This part carries a magnet down past a reed switch when a car's brake fluid runs low. Heights are from the shoulder that stops it at the top.

- It slides on a fixed upright neck 8 mm across. The shoulder above is 10.4 mm across. A barb 9.2 mm across, with its top at −18.5 mm, stops it below after 7 mm of travel. It is pushed on over the barb once.
- It holds a ferrite ring magnet, 18 mm outside, 12 mm inside, 3 mm thick, 2.1 g, with its lower face level with the shoulder when afloat.
- The reed's contacts are at −5.5 mm. They close when the magnet's middle comes within about 5 mm.
- That must happen within 5 mm of the lower level mark, at −6 mm.
- Surroundings: a strainer 30 mm across inside, DOT 4 fluid of about 1.05 g/cm³, −40 to 120 °C.
- Make 300,000 a year.

The magnet weighs more than a small float can spare, so the material must be light: closed-cell PP foam of 0.25 g/cm³, moulded to shape.

At 26 mm across and 16 mm high, the float holds about 6.2 cm³ and weighs 1.6 g. With the magnet it displaces 3.7/1.05 = 3.5 cm³ and floats about 8 mm deep. At the lower mark it has then sunk about 2.4 mm, and the magnet's middle is 4.6 mm above the contacts. The reed should have just closed; this is to be tested.

The bore is 11.5 mm long, which leaves 7 mm of travel between the stops. It is 8.8 mm wide, with 0.4 mm of play all round the neck, and the barb stretches it by 4.5% on fitting.

The magnet drops into a pocket in the top and snaps under three small lips. The outer edges are rounded, and 2 mm stays clear of the strainer all round.

The model, in CadQuery:

```python
"""Float. The magnet lies at z = 0, under three lips."""

import cadquery as cq

FLOAT_D = 26
FLOAT_H = 16
FLOAT_BORE = 8.8
FLOAT_POCKET = 4.5
FLOAT_MAGNET = (18, 12, 3)


def section(*corners):
    """A half section through corners (r, z), to revolve about z."""
    return cq.Workplane("XZ").polyline(corners).close()


r, pocket, held, top, low = FLOAT_D / 2, FLOAT_MAGNET[0] / 2, FLOAT_MAGNET[2], FLOAT_POCKET, FLOAT_POCKET - FLOAT_H

part = section(
    (FLOAT_BORE / 2, 0),
    (pocket, 0),
    (pocket, held),
    (pocket + 0.2, top),
    (r - 0.3, top),
    (r, 0),
    (r - 0.3, low),
    (FLOAT_BORE / 2, low),
).revolve(360, (0, 0, 0), (0, 1, 0))
part = part.faces(">Z").edges(cq.selectors.RadiusNthSelector(-1)).fillet(2.5)
part = part.faces("<Z").edges(cq.selectors.RadiusNthSelector(-1)).fillet(3)

lip = section(
    (pocket, held),
    (pocket - 0.5, held + 0.3),
    (pocket + 0.2, top),
    (pocket + 1, held),
).revolve(30, (0, 0, 0), (0, 1, 0))
for angle in (0, 120, 240):
    part = part.union(lip.rotate((0, 0, 0), (0, 0, 1), angle))

result = part
```
